- Carries oil from the head of a hydraulic cylinder down to its rod side.
- Datum: cylinder axis; x toward the valve block; z from the cylinder's pivots.
- Lower end: a socket in the barrel's wall at z = 54, facing x. The barrel is 60 mm across; the socket is 8.2 mm wide and 3 mm deep.
- Upper end: a like socket in the head's underside, at x = 56, z = 263.
- The valve block's face is at x = 62, so there is no room beyond.
- Flow up to 5.5 l/min. Pressure up to 350 bar, pulsing.
- A leak or break here would let the load drop.
- 250 a year.

Since a failure drops the load, this is steel tube welded in at both ends, with no fittings to work loose. I choose 8 × 1.5 mm hydraulic tube. At 350 bar the stress at its bore is 35 × (4² + 2.5²) / (4² − 2.5²) = 80 MPa, low enough for pulses. The 5 mm bore passes 5.5 l/min at 4.7 m/s.

One bend does it: out of the barrel along x, then straight up to the head. The bend's radius is 16 mm, twice the tube's diameter. That leaves a straight piece of 13 mm at the barrel, 3 in the socket and 10 outside, where the weld goes round. The upright leg stands at x = 56 and clears the valve block by 2 mm. Both ends are cut square and go 3 mm into their sockets, which hold the pipe in place for welding.

The model, in CadQuery:

```python
"""Transfer pipe. Takes oil from the head down to the rod side."""

import cadquery as cq

BARREL_D = 60
HEAD_Z = 263
HEAD_SEAT = 3
PIPE_D, PIPE_WALL, PIPE_X, PIPE_Z, PIPE_BEND, PIPE_SEAT = 8, 1.5, 56, 54, 16, 3
BARREL_HIGH = HEAD_Z + HEAD_SEAT

start = (BARREL_D / 2 - PIPE_SEAT, 0, PIPE_Z)
path = (
    cq.Workplane("XZ")
    .moveTo(start[0], PIPE_Z)
    .lineTo(PIPE_X - PIPE_BEND, PIPE_Z)
    .tangentArcPoint((PIPE_X, PIPE_Z + PIPE_BEND), relative=False)
    .lineTo(PIPE_X, BARREL_HIGH)
)
pipe = (
    cq.Workplane("YZ", origin=start)
    .circle(PIPE_D / 2)
    .circle(PIPE_D / 2 - PIPE_WALL)
    .sweep(path)
)

result = pipe
```
